The right half of a drone's stabiliser pulls off by hand. This is its root fitting.

- Datum: the section's leading edge on the joint plane; the foam starts 8 mm outboard.
- Section: 202 mm chord, symmetrical; a four-digit aerofoil of 8.5 %, thickened evenly towards a blunt trailing edge of 3 mm, which makes it 18.1 mm at its thickest.
- 34 mm aft: a 6 mm carbon rod passes through and carries the lift.
- 79 mm aft: a connector of 11 x 4.5 mm.
- 113 mm aft: the fuselage has an opening 7.8 mm wide, from 1.1 below to 3.4 above the chord line. Behind it a sprung latch leg, with a window from 0.4 above the line upwards, ends 10.6 mm inboard of the joint.
- 162 mm aft: a slot 5 mm long and 4.3 high.
- Loads: 1 N·m of twist about the rod, 20 N of outward pull.
- 300 a year.

Rod, latch and slot each take one load, and the rib joins them in a single PA12 piece. Sintering suits it: the barbed tongue and the pockets face opposite ways, and 300 a year would hardly repay a mould with slides.

The body is 8 mm thick, with a 2 mm floor at the joint and cells open to the foam for glue. The rod passes a 6.2 mm bore.

A 4 mm peg, 4.5 long and chamfered, enters the rear slot. It fits closely only in height, so it sets the incidence without fighting the rod. It stands 128 mm from the rod, so 1 N·m puts 7.8 N on it.

The tongue is 7 mm wide and 2.5 thick. Its ramped tip pushes the latch leg down, and a 1.2 mm barb then hooks behind it with 0.5 mm to spare. The barb overlaps the leg by 1.1 mm, so a 20 N pull gives 2.6 MPa.

The model, in build123d:

```python
"""Right tail rib, drawn as the left one and mirrored at the end.

In the result the joint plane is x = -69 and the foam lies towards -x; the leading edge is y = 706, with y running aft; the chord line is z = 0.
"""

import math
from collections import namedtuple
from functools import cache
from build123d import *

ADD = Mode.ADD
CUT = Mode.SUBTRACT
SINTER_GAP = 0.2  # on the size of what is bonded into a sintered piece
STAB = [(77, 706, 908, 0), (200, 710, 909, 0), (300, 715, 911, 0), (330, 723, 911, 0), (344, 736, 910, 0), (352, 756, 907, 0), (356, 788, 901, 0)]
FIN = [(158, 700, 905, 0), (240, 719, 919, 0), (286, 735, 927, 0), (314, 767, 932, 0), (331, 790, 934, 0), (338, 808, 922, 0)]
TAIL_FOIL = (0.085, 0)
EDGE_T = 3  # blunt trailing edges
RIB_WALL = 2
RIB_RIM = 1.6
Tail = namedtuple("Tail", "rows socket rib rod_y rod paddle")
STAB_ROOT = Tail(STAB, (62, 69), (69, 77), 740, (4, 290), 8.5)
FIN_ROOT = Tail(FIN, (148, 153), (153, 158), 753, (115, 280), 12)
ROD_D = 6
PEG_Y, PEG_D, PEG_L = 868, 4, 4.5  # holds the incidence
TAIL_PLUG_Y, TAIL_PLUG = 785, (5, 11, 4.5)
PADDLE_Y = (812, 858)
CATCH_Y, CATCH_Z, BARB, CATCH_LEG = (815.5, 822.5), (0.5, 3), 1.2, (0.6, 3.6)  # tongue and the leg that it hooks behind
CATCH_PLAY = 0.5  # the barb passes the leg by this much when the ribs meet


def about(middle, size):
    return middle - size / 2, middle + size / 2


def across(axis, limits):
    """The sketch plane of a feature along that axis. Its points are (y, z), (x, z) or (x, y)."""
    return {"x": Plane.YZ.offset(limits[0]), "y": Plane.XZ.offset(-limits[1]), "z": Plane.XY.offset(limits[0])}[axis]


def prism(axis, limits, corners, mode=ADD, at=Location(), draft=0):
    """Extrudes an outline; a corner's third number is its radius. With draft it narrows towards the second limit, or along y towards the first."""
    with BuildSketch() as outline:
        Polygon(*[c[:2] for c in corners], align=None)
        for x, y, radius in (c for c in corners if len(c) > 2 and c[2]):
            fillet(outline.vertices().sort_by_distance((x, y, 0))[0], radius)
    plane = Plane(at * across(axis, limits).location)
    extrude(plane.from_local_coords(outline.sketch), limits[1] - limits[0], dir=plane.z_dir, taper=draft, mode=mode)


def block(x, y, z, r=0, along="z", mode=ADD, at=Location(), draft=0):
    """A box whose edges along one axis are rounded."""
    limits, u, v = {"x": (x, y, z), "y": (y, x, z), "z": (z, x, y)}[along]
    prism(along, limits, rectangle(u, v, r), mode, at, draft)


def rectangle(u, v, r=0):
    return [(u[0], v[0], r), (u[1], v[0], r), (u[1], v[1], r), (u[0], v[1], r)]


def round_boss(axis, limits, d, *centres, mode=ADD, at=Location()):
    with BuildSketch() as circles:
        with Locations(*(centres or [(0, 0)])):
            Circle(d / 2)
    plane = Plane(at * across(axis, limits).location)
    extrude(plane.from_local_coords(circles.sketch), limits[1] - limits[0], dir=plane.z_dir, mode=mode)


def bore(axis, limits, d, *centres, lead=(0, 0), at=Location()):
    """Holes, with a lead-in chamfer at the lower and at the upper limit."""
    round_boss(axis, limits, d, *centres, mode=CUT, at=at)
    for end, size, inward in zip(limits, lead, (1, -1)):
        for centre in (centres or [(0, 0)]) if size else []:
            plane = across(axis, (end, end))
            mouth = Plane(plane.from_local_coords((*centre, 0)), z_dir=plane.z_dir * (-inward if axis == "y" else inward))
            add(Solid.make_cone(d / 2 + size, d / 2, size, Plane(at * mouth.location)), mode=CUT)


def foil_z(row, shape, y):
    """Lower and upper skin of an aerofoil of the four-digit family at y."""
    (_, nose, tail, z), (thickness, camber) = row, shape
    chord, s = tail - nose, max(y - nose, 0) / (tail - nose)
    half = 5 * thickness * chord * (0.2969 * s ** 0.5 - 0.126 * s - 0.3516 * s ** 2 + 0.2843 * s ** 3 - 0.1036 * s ** 4) + EDGE_T / 2 * s
    line = z + camber * chord * ((0.8 * s - s * s) / 0.16 if s < 0.4 else (0.2 + 0.8 * s - s * s) / 0.36)
    return line - half, line + half


def foil(x, row, shape, inset=0):
    ys = [row[1] + (row[2] - row[1]) * (0.3 * (1 - math.cos(math.pi * k / 10)) + 0.4 * (k / 10) ** 2) for k in range(11)]
    points = [Vector(x, y, foil_z(row, shape, y)[1]) for y in ys[::-1]] + [Vector(x, y, foil_z(row, shape, y)[0]) for y in ys[1:]]
    if inset:
        loop = [points[-1], *points, points[0]]
        points = [p + Vector(1, 0, 0).cross((p - a).normalized() + (b - p).normalized()).normalized() * inset for a, p, b in zip(loop, points, loop[2:])]
    return Wire([Edge.make_spline(points, parameters=list(range(len(points)))), Edge.make_line(points[-1], points[0])])


def foil_slice(x, row, shape):
    """Extrudes a root section along the span."""
    extrude(Face(foil(x[0], row, shape)), x[1] - x[0], dir=(1, 0, 0))


def foil_cell(x, row, shape, y, mode=CUT, draft=0):
    """The hollow of a rib between two places on the chord."""
    ys = [y[0] + (y[1] - y[0]) * k / 4 for k in range(5)]
    prism("x", x, [(v, foil_z(row, shape, v)[0] + RIB_RIM) for v in ys] + [(v, foil_z(row, shape, v)[1] - RIB_RIM) for v in ys[::-1]], mode, draft=draft)


def tail_cells(tail):
    return [(tail.rows[0][1] + 8, tail.rod_y - 7), (tail.rod_y + 7, TAIL_PLUG_Y - 7.5), (TAIL_PLUG_Y + 7.5, CATCH_Y[0] - 3), (CATCH_Y[1] + 4, PADDLE_Y[1] - 9)]


def tail_plug_window(x):
    block(x, about(TAIL_PLUG_Y, TAIL_PLUG[1] + SINTER_GAP), about(0, TAIL_PLUG[2] + SINTER_GAP), mode=CUT)


@cache
def tail_rib(name):
    tail = STAB_ROOT if name == "stab" else FIN_ROOT
    (face, outer), (low, high) = tail.rib, CATCH_Z
    hook = tail.socket[0] - CATCH_LEG[1] - CATCH_PLAY
    with BuildPart() as rib:
        foil_slice(tail.rib, tail.rows[0], TAIL_FOIL)
        for cell in tail_cells(tail):
            foil_cell((face + RIB_WALL, outer), tail.rows[0], TAIL_FOIL, cell)
        prism("y", CATCH_Y, [(face, low), (hook, low), (hook, low - BARB), (hook - 1, low - BARB), (hook - 4.5, low + 0.8), (hook - 4.5, high - 0.6), (hook - 3, high), (face, high)])
        round_boss("x", (face - PEG_L, face), PEG_D, (PEG_Y, 0))
        chamfer(rib.edges().filter_by(GeomType.CIRCLE).sort_by(Axis.X)[0], 0.8)
        bore("x", tail.rib, ROD_D + SINTER_GAP, (tail.rod_y, 0), lead=(0, 0.5))
        tail_plug_window(tail.rib)
    return rib.part


part = tail_rib("stab")

with BuildPart() as other:
    add(part)
    mirror(about=Plane.YZ, mode=Mode.REPLACE)

result = other.part
```
